Two moulded pieces of a toy's gearbox are clamped together by hand, without tools, and must stay shut when it falls from a metre. You design the key that does it.

Heights run down from the outer face of the upper piece. The parts meet at −5.2, and the lower one ends at −15.8 with a flat face, 6.9 across. One way runs through both: a round bore of 3.5 with a slot across it, 5.15 × 2.05 at its narrowest. The total length can stray by 0.37. In the lower piece, at right angles to the slot, are two grooves beside the bore. They are 1.4 wide, 4.35 across both, and run from −5.2 to −9.4. They are there to hold the key after a quarter turn. Leave its upper end free for fingers.

Quantity: 400,000 a year. No slides in the mould.

A quarter turn has to clamp, allow for stray lengths and stay put. The key is one ABS moulding, parted through its axis and the flat of its head.

The 3.4 mm shank carries a bit 4.9 long and 1.8 thick, which passes the slot and then overlaps the far face by 0.7 mm a side. A flat bit would catch on a long stack. So each wing rises 0.4 mm from its flanks to a crest, just more than the 0.37 stray, and draws the pieces together as it turns, if they stand apart. A shorter stack is left with play.

The longest stack sets the length of the shank. Pieces that already meet can't come closer, so with the crest at the nominal 15.8 mm below the collar, that stack would have to stretch the key by 0.37 mm. That is 2.3%, or some 50 MPa, and ABS yields at about 40: the key would be too stiff for fingers to turn, or its crest would be crushed. So the shank is 0.37 mm longer, 16.17 from collar to crest, and the longest stack just fits. That alone doesn't clamp: a nominal stack has 0.37 mm of play, and the shortest 0.74. So once the pieces and the first keys are measured, the mould must be cut deeper over the wings, until the longest stack stretches the key by 0.1 mm. That is 0.6%, or some 14 MPa, which ABS bears. A stack more than 0.1 mm shorter than the longest would still be loose, so from shot to shot the total length must keep within that.

To hold the turn, a slit frees a leaf 1.05 mm thick along the shank, tied at both ends. A pip on it, 8 mm below the collar, stands out 0.35 and clicks into the groove. Riding over the bore bends the leaf 0.3 mm, a strain of about 2%.

The head is a flat wing, 6 mm wide, on a 1 mm collar.

The model, in CadQuery, has the wings as the mould is first cut, before the pieces are measured:

```python
"""Short key."""

import cadquery as cq

RIB = 1.0
LEAD_IN = 0.3
TIGHT = 0.05
KEY_D, KEY_HEAD_D, KEY_HEAD_H, KEY_COLLAR_H, KEY_T, KEY_BLEND_R, KEY_EDGE_R = 3.4, 6.0, 5.4, 1.0, 1.8, 1.1, 0.4
KEY_BIT_L = 4.9
KEY_BIT_H = 1.4
KEY_RAMP_H = 0.4  # more than the lengths of a key and its two pieces can stray together
KEY_LEAF_T, KEY_LEAF_W, KEY_LEAF_X, KEY_SLIT_W = 1.05, 1.5, 0.45, 0.55  # the detent's leaf
KEY_PIP_D, KEY_PIP_H, KEY_PIP_Z = 1.4, 0.35, 8.0
DRUM_X = -9.3
CROSS_END_X = 6.5
SHORT_GRIP = CROSS_END_X - DRUM_X
STRAY = 0.37  # of the lengths of a key and its two pieces together


def turned(profile):
    """Revolves an outline of (radius, z) about the upright axis."""
    return cq.Workplane("XZ").polyline(profile).close().revolve(360, (0, 0), (0, 1))


grip = SHORT_GRIP + STRAY  # the longest stack just fits; once the pieces are measured, the mould is cut deeper over the wings to clamp

r, head_r = KEY_D / 2, KEY_HEAD_D / 2
flank = (
    cq.Workplane("XY", origin=(0, KEY_T / 2, KEY_COLLAR_H))
    .box(2 * KEY_HEAD_D, KEY_HEAD_D, KEY_HEAD_H, centered=(True, False, False))
    .edges("|X").edges("<Y").edges("<Z")
    .fillet(KEY_BLEND_R)
)
part = (
    cq.Workplane("XY")
    .circle(head_r)
    .extrude(KEY_HEAD_H)
    .edges(">Z")
    .fillet(KEY_BLEND_R)
    .cut(flank)
    .cut(flank.mirror("XZ"))
)
part = (
    part.edges("%CIRCLE")
    .edges(
        cq.selectors.BoxSelector(
            (-KEY_HEAD_D, -KEY_HEAD_D, KEY_COLLAR_H - TIGHT),
            (KEY_HEAD_D, KEY_HEAD_D, KEY_COLLAR_H + TIGHT),
        )
    )
    .fillet(KEY_EDGE_R)
)
part = part.union(turned([(0, -grip), (r - LEAD_IN, -grip), (r, LEAD_IN - grip), (r, 0), (0, 0)]))

bit = cq.Workplane("XY", origin=(0, 0, -grip)).slot2D(KEY_BIT_L, KEY_T).extrude(-KEY_BIT_H)
part = part.union(bit).edges("<Z").fillet(2 * LEAD_IN)

# Each wing of the bit is a cam, which slopes from its flanks up to a crest and draws the stack together; a pip on a leaf of the shank keeps the key turned
for side in (-1, 1):
    for y in (-KEY_T / 2, KEY_T / 2):
        ramp = (
            cq.Workplane("YZ", origin=(side * (r - LEAD_IN), 0, 0))
            .polyline([(0, -grip), (y, -grip - KEY_RAMP_H), (y, -grip)])
            .close()
            .extrude(side * KEY_D)
        )
        part = part.cut(ramp)

slit = (
    cq.Workplane("XY", origin=(KEY_LEAF_X - KEY_SLIT_W, 0, -grip / 2))
    .box(KEY_D, 2 * KEY_D, grip - 2 * RIB, centered=(False, True, True))
    .edges("|Y")
    .fillet(KEY_SLIT_W / 2)
)
leaf = cq.Workplane("XY", origin=(KEY_LEAF_X + KEY_LEAF_T / 2, 0, -grip / 2)).box(KEY_LEAF_T, KEY_LEAF_W, grip - RIB)
pip = cq.Workplane("YZ", origin=(r + KEY_PIP_H - KEY_PIP_D / 2, 0, -KEY_PIP_Z)).sphere(KEY_PIP_D / 2)

result = part.cut(slit).union(leaf).union(pip)
```
